Back and side walls of a control cabinet on a vineyard machine that is shaken by a hammer and washed with a hose.

Datum: middle of the back wall's lower edge; u sideways, z up.
- Base, roof and a front frame are welded on. Room for this piece: 290 wide, 230 deep, 600 high.
- Inside on the back wall, 9 mm clear of it: a circuit board with M4 screws at u = -84, 0 and 84, z = 141 and 239; modules with M5 screws at u = ±60, z = 45; u = ±90, z = 345; u = ±60, z = 480. Together under 3 kg.
- Cable glands through the back: M32 at (-100, 45), (100, 45) and (-100, 480); M25 at u = -100, 0 and 100, z = 100.
- No water may enter by fixings or corners.
- 25 a year.

Water gets in at seams and through fixings, so I want few of both. One 3 mm S235 sheet, laser-cut and folded twice, makes the back and both sides: 270 wide, 200 deep and 552 high. The rear corners are then bends of 4 mm inside radius, not welds.

All openings lie in the flat back wall. Twelve 7.1 mm holes take self-clinching standoffs, six with M4 and six with M5 thread. They are blind on the outside, so no screw passes into the wet. The gland holes are 32.5 and 25.5 mm.

The outer M32 glands set the width. Their 36 mm nuts reach to about u = 121, and the flat of the wall ends at 128. Three millimetres hold the standoffs well and weld cleanly to base, roof and front.

The model, in build123d:

```python
"""Cabinet shell.

The origin is the middle of the open front's lower edge, and the back wall's outer face lies at y = 200.
X is the brief's u, to the right as seen from the front.
"""

from build123d import *

CABINET_W = 270
CABINET_D = 200
CABINET_H = 552
CABINET_T = 3
RADIO_Z, BOARD_Z, CONTROLLER_Z, RECEIVER_Z = 45, 190, 345, 480  # above the cabinet's base
STANDOFF_HOLE = 7.1
BOARD_HOLES = [(u, v) for u in (-84, 0, 84) for v in (-49, 49)]
MODULE_SCREW, CONTROLLER_SCREW = 60, 90
MODULE_HOLES = [(s * u, z) for u, z in ((MODULE_SCREW, RADIO_Z), (CONTROLLER_SCREW, CONTROLLER_Z), (MODULE_SCREW, RECEIVER_Z)) for s in (-1, 1)]
GLANDS = [(-100, RADIO_Z), (100, RADIO_Z), (-100, RECEIVER_Z)]
SINGLE_GLANDS = [(u, 100) for u in (-100, 0, 100)]  # M25: the engine's loom, the travel valve's rail and the mast harness
RIGHT = (1, 0, 0)
NEAR = (0, -1, 0)
FAR = (0, 1, 0)
FROM_TOP = (Align.CENTER, Align.CENTER, Align.MAX)


def along(at, z, x=None):
    """The piece's Z points along z, and its X along x."""
    return Location(Plane(at, x_dir=x or (FAR if abs(z[0]) > 0.9 else RIGHT), z_dir=z))


def outline(*corners):
    """A face through corners (x, y), or (x, y, radius) where one is rounded."""
    with BuildSketch() as face:
        points = [corner[:2] for corner in corners]
        area = sum(a[0] * b[1] - a[1] * b[0] for a, b in zip(points, points[1:] + points[:1]))
        Polygon(*(points if area > 0 else points[::-1]), align=None)
        for x, y, radius in (corner for corner in corners if len(corner) == 3):
            fillet(face.vertices().sort_by_distance((x, y, 0))[0], radius)
    return face.sketch


def folded(path, t, r):
    """The section of a folded sheet: t of metal to the left of the path, r inside each bend."""
    ways = [(Vector(b) - Vector(a)).normalized() for a, b in zip(path, path[1:])]
    right, left = [], []
    for point, before, after in zip(path, ways[:1] + ways, ways + ways[-1:]):
        other = Vector(point) + Vector(0, 0, 1).cross(before + after) * (t / (1 + before.dot(after)))
        turn = before.cross(after).Z
        radii = [(), ()] if abs(turn) < 1e-6 else [(r + t,), (r,)] if turn > 0 else [(r,), (r + t,)]
        right.append((*point, *radii[0]))
        left.append((other.X, other.Y, *radii[1]))
    return outline(*right, *left[::-1])


def drill(d, depth, out, *mouths):
    """Holes in the open part, from mouths on a face that looks along out."""
    with Locations(*[along(mouth, out) for mouth in mouths]):
        Cylinder(d / 2, depth, align=FROM_TOP, mode=Mode.SUBTRACT)


half = CABINET_W / 2
inside = CABINET_D - CABINET_T
with BuildPart() as shell:
    with BuildSketch():
        add(folded([(half, 0), (half, CABINET_D), (-half, CABINET_D), (-half, 0)], CABINET_T, 4))
    extrude(amount=CABINET_H)
    drill(STANDOFF_HOLE, CABINET_T, NEAR, *[(u, inside, BOARD_Z + v) for u, v in BOARD_HOLES], *[(u, inside, z) for u, z in MODULE_HOLES])
    for d, spots in (32.5, GLANDS), (25.5, SINGLE_GLANDS):
        drill(d, CABINET_T, NEAR, *[(u, inside, z) for u, z in spots])

result = shell.part
```
